Each of the two slides on a specimen stage is set by a micrometer head. We need the bracket that holds the head on the moving plate, two a machine and 800 a year.

Origin: the micrometer's axis, at the moving plate's edge face; z points outward, y up.
- Moving plate: two M2.5 threads, 6 mm deep, at x = ±9, y = 6.5.
- Micrometer: the 6 mm spindle's tip is at z = 0 at mid travel. The stem, 9.5 mm in diameter, runs from z = 15 to a shoulder at 30. The head must be removable.
- The plate below, against which the tip presses, has its edge at z = 0 at mid travel. It comes out to z = 12.5 under the bracket, and its upper face is at y = 1. There a lug on it, 9 mm wide and from y = 1 to 9, meets the bracket's end face at z = 0, which must stop it when the head is out.

Keep within 16 mm above the axis, where specimens may overhang, and 21 below, where the handwheel's spokes turn. A spring loads the micrometer with up to 7 N along its axis.

The bracket must reach over a plate that slides out beneath it, and still hold the stem close to that plate. That makes it an L: an arm above, and a block beyond the plate's reach. With only 7 N to carry, 6061 aluminium is enough. It is milled from a block 25 x 20 x 30 mm and anodised.

For the first 15 mm only the arm remains, from y = 3.8 to 10. The lower plate comes out by 12.5 mm, so it stops 2.5 mm short of the block and passes 2.8 mm under the arm.

The block holds the stem over its full 15 mm. The 9.5 mm seat is reamed straight through. An M3 set screw from below clamps the stem at mid length, and lets the head be taken out.

Two M2.5 screws run through the arm. Counterbores of 5.3 mm sink their heads to z = 15, so screws 20 mm long reach 5 mm into the plate. The block's lower edges have 5 mm chamfers.

The part in OpenSCAD (millimetres):

```openscad
// Micrometer bracket.

$fn = 96;

eps = 0.01;

CLEAR = 2.9;  // M2.5

MIC_STEM = 9.5;
MIC_STEP = 15;
MIC_REACH = 30;
MIC_BRACKET = [25, 20];
MIC_ARM_Y = 3.8;
MIC_COUNTERBORE = 5.3;
MIC_CHAMFER = 5;
MIC_SCREWS = [for (x = [-9, 9]) [x, 6.5, MIC_STEP]];
MIC_CLAMP = [0, -MIC_BRACKET[1] / 2, (MIC_STEP + MIC_REACH) / 2];
MIC_CLAMP_D = 3;

module outline() {
    x = MIC_BRACKET[0] / 2;
    y = MIC_BRACKET[1] / 2;
    polygon([
        [-x + MIC_CHAMFER, -y],
        [x - MIC_CHAMFER, -y],
        [x, -y + MIC_CHAMFER],
        [x, y],
        [-x, y],
        [-x, -y + MIC_CHAMFER]
    ]);
}

module bracket() {
    difference() {
        linear_extrude(MIC_REACH) outline();

        // room under the arm for the lower plate
        translate([-MIC_BRACKET[0] / 2 - eps, MIC_CLAMP[1] - eps, -eps])
            cube([MIC_BRACKET[0] + 2 * eps, MIC_ARM_Y - MIC_CLAMP[1] + eps, MIC_STEP + eps]);

        // micrometer stem
        translate([0, 0, -eps])
            cylinder(d = MIC_STEM, h = MIC_REACH + 2 * eps);

        // counterbored mounting screws
        for (p = MIC_SCREWS) {
            translate([p[0], p[1], -eps])
                cylinder(d = CLEAR, h = MIC_STEP + 2 * eps);
            translate(p)
                cylinder(d = MIC_COUNTERBORE, h = MIC_REACH);
        }

        // clamp screw, into the stem bore
        translate(MIC_CLAMP - [0, eps, 0])
            rotate([-90, 0, 0])
                cylinder(d = MIC_CLAMP_D, h = -MIC_CLAMP[1] + eps);
    }
}

bracket();
```
